- The core of a magnetic piston: it lines up a stack of ring magnets and steel yokes, and ties the piston's two ends together across it.
- Stack: 25.5 mm long, bores 6.1 mm. Datum: the stack's middle.
- The ends bear on the stack at ±12.75 mm. Each has a centring bore of 6 mm, 2 mm deep, then an M4 thread usable to 9.2 mm deep.
- The ends are tightened to 0.5 N m and must clamp the stack, not the shaft.
- Air pulls one end away from the stack with up to 141 N.
- The part must not short-circuit the magnets.
- Dry or slightly moist compressed air, −10 to 60 °C.
- One goes in each unit, 3,000 a year.

A magnetic steel core would carry the magnets' flux from pole to pole inside the stack. Stainless 303 avoids most of that, resists moist air and turns well from bright bar.

The middle is 6 mm in diameter and holds the rings within 0.05 mm a side. Toward each end a 5.97 mm pilot enters the piston end's bore and centres it. The pilots' shoulders lie at ±14.25 mm, so they go in 1.5 mm of the 2 mm available. The ends therefore close on the stack before they reach the shaft.

Each M4 stud is 6.5 mm long. A relief 1.2 mm wide clears the thread at its root, which leaves about 5 mm engaged.

The relief, 3 mm across, is the weakest section at 7.1 mm². Tightening pulls about 0.5 / (0.2 × 0.004) = 625 N. Even with the full 141 N on top, the stress is 108 MPa.

CAD program (FreeCAD, mm):

```python
"""Piston shaft, along z from one end at z = 0; the stack's middle lies at z = 20.75."""

import FreeCAD as App
import Part
from FreeCAD import Vector

snug = 0.03
lead = 0.5
edge = 0.3
M4 = (4, 0.7)
shaft_d, shaft_l, shaft_stud, shaft_relief = 6, 41.5, 6.5, (3, 1.2)
pilot_l = 2  # the shaft centres each piston end

stud_r = M4[0] / 2
relief_r = shaft_relief[0] / 2
pilot_r = (shaft_d - snug) / 2

# Radius and height from one end to the main diameter; both ends are alike
end = [
    (0, 0),
    (stud_r - lead, 0),
    (stud_r, lead),
    (stud_r, shaft_stud - shaft_relief[1]),
    (relief_r, shaft_stud - shaft_relief[1]),
    (relief_r, shaft_stud),
    (pilot_r - edge, shaft_stud),
    (pilot_r, shaft_stud + edge),
    (pilot_r, shaft_stud + pilot_l),
    (shaft_d / 2, shaft_stud + pilot_l),
]
outline = end + [(r, shaft_l - z) for r, z in reversed(end)]
points = [Vector(r, 0, z) for r, z in outline]

profile = Part.Face(Part.makePolygon(points + [points[0]]))
result = profile.revolve(Vector(0, 0, 0), Vector(0, 0, 1), 360)
Part.show(result)
```
